A drone's compass stands on a thin mast, away from the power leads. We need the base that holds the mast upright on the deck and keeps its heading when it has been taken off and refitted.

- Deck: 3 mm laminate with a 4.5 mm hole for an M4 × 10 screw from below, and a hole for a 2 mm pin 8 mm from it.
- The pin is 6 mm long and starts flush with the deck's underside.
- Mast: a 6 mm round rod, 140 mm long, with a 3.1 mm dimple in its side 7.4 mm above its lower end. Seen from above, the dimple faces a quarter turn clockwise from the deck's pin.
- On top sits a 42 g receiver.
- The rod must come out with a hex key.
- Outdoors, in spray and vibration.
- 200 a year.

Heading matters as much as strength here, so each joint is keyed. The pin fits tightly in the foot's flange and locates in the deck. Alone it doesn't fix the angle: the M4 screw has 0.25 mm of play all round in its 4.5 mm hole, which at 8 mm lets the foot turn about the pin by about 1.8° either way. So at every fitting the foot must be turned anticlockwise, seen from above, until it stops, and held there while the screw is tightened. At the top, an M3 set screw enters the rod's dimple, so the rod returns to the same angle.

The foot is turned from 6061-T6 bar, then drilled and tapped in a jig. The 20 mm flange is 3 mm thick, just what remains of the 6 mm pin above the deck. Above it the body tapers from 14 to 12 mm, which leaves about 3 mm of wall for the set screw's thread.

The lower 12 mm of the bore is threaded M4, and the screw reaches 7 mm into it. Above that it opens to 6.1 mm and holds the rod over 13 mm. The cone left by the drill is the rod's seat, so its height is fixed too.

The model, in CadQuery:

```python
"""Mast foot."""

import math
import cadquery as cq

MAST_D = 6
MAST_SEAT = 12
MAST_PIN = 2
MAST_PIN_AT = 8


def cone(d):
    """Height of a 118 degree drill point over a step of d in diameter."""
    return d / 2 / math.tan(math.radians(59))


MAST_FOOT = ([(20, 0), (20, 3), (14, 6), (12, 25), (10, 26)], [(4, 0), (4, MAST_SEAT), (MAST_D + 0.1, MAST_SEAT + cone(MAST_D + 0.1 - 4)), (MAST_D + 0.1, 26)])
MAST_SCREW_Z = 20

outside, inside = MAST_FOOT
foot = (
    cq.Workplane("XZ")
    .polyline([(d / 2, z) for d, z in outside + inside[::-1]])
    .close()
    .revolve(360, (0, 0, 0), (0, 1, 0))
)
screw = cq.Workplane("YZ", origin=(0, 0, MAST_SCREW_Z)).circle(1.5).extrude(10)
pin = (
    cq.Workplane("XY")
    .center(0, MAST_PIN_AT)
    .circle((MAST_PIN - 0.02) / 2)
    .extrude(MAST_SEAT)
)

result = foot.cut(screw).cut(pin)
```
